- Takes charging current from a docking station into a robotic mower: 28 V DC, 1.3 A. A pair stands side by side, 40 mm between centres, and must not touch or bridge with wet grass.
- Datum: axis of its fixing screw, on the flat top of a plastic bracket; mm.
- Screw 3.5 across, clamping a ring terminal on top.
- A locating peg, 3 across and 2 high, 9.5 ahead.
- The bracket's rear wall drops away 11 behind.
- The station's sprung contact presses forward on a vertical face, 11 below the bracket's top. That face must lie 12 to 14 behind the screw.
- Always exposed to rain, soil and fertiliser, and wiped at every docking.
- 200,000 a year.

The current is small and the exposure is constant, so corrosion decides: 304 stainless, without a plating that docking would rub off. Its poorer conduction hardly counts. At most 33 mm of path through 14 × 0.8 mm is 2 milliohms, or 4 mW at 1.3 A.

An angle does the job. The foot lies on the bracket, 27 mm long, with a 3.9 mm hole for the screw and a 3.2 mm hole over the peg, so that tightening can't turn it. The leg drops 20 mm below the bracket's top, with its face 12.8 mm behind the screw, and gives the station's spring about 9 mm below its nominal height. The bracket's rear wall stands about 1 mm ahead of the leg and backs it up.

At 14 mm wide, the pair keeps 26 mm of air between them. The bend has a 1 mm inside radius, and the free corners are rounded to 2 mm for the hands that wipe them. A progressive die pierces, bends and cuts it off.

The part in CadQuery (millimetres):

```python
"""Charging contact. A stainless angle on the tail, which the station's springs touch.

x points backward, z up. The origin is the bend's inside corner before rounding: level with the bracket's top, 12 behind the screw's axis.
"""

import cadquery as cq

CONTACT_WIDTH = 14
CONTACT_THICK = 0.8
CONTACT_FOOT = 27
CONTACT_LEG = 21
CONTACT_SCREW = -12
CONTACT_PEG = -21.5
CONTACT_PEG_HOLE = 3.2
CONTACT_BEND = 1
CONTACT_CORNER = 2
SCREW_35 = (2.8, 3.9, 7.5)

t, radius = CONTACT_THICK, CONTACT_BEND
contact = (
    cq.Workplane("XZ")
    .moveTo(-CONTACT_FOOT, 0)
    .lineTo(-radius, 0)
    .tangentArcPoint((0, -radius), relative=False)
    .lineTo(0, -CONTACT_LEG + t)
    .lineTo(t, -CONTACT_LEG + t)
    .lineTo(t, -radius)
    .tangentArcPoint((-radius, t), relative=False)
    .lineTo(-CONTACT_FOOT, t)
    .close()
    .extrude(CONTACT_WIDTH / 2, both=True)
    .edges("(<X and |Z) or (<Z and |X)")
    .fillet(CONTACT_CORNER)
    .faces(">Z")
    .workplane(origin=(0, 0, 0))
    .pushPoints([(CONTACT_SCREW, 0)])
    .hole(SCREW_35[1])
    .pushPoints([(CONTACT_PEG, 0)])
    .hole(CONTACT_PEG_HOLE)
)

result = contact
```
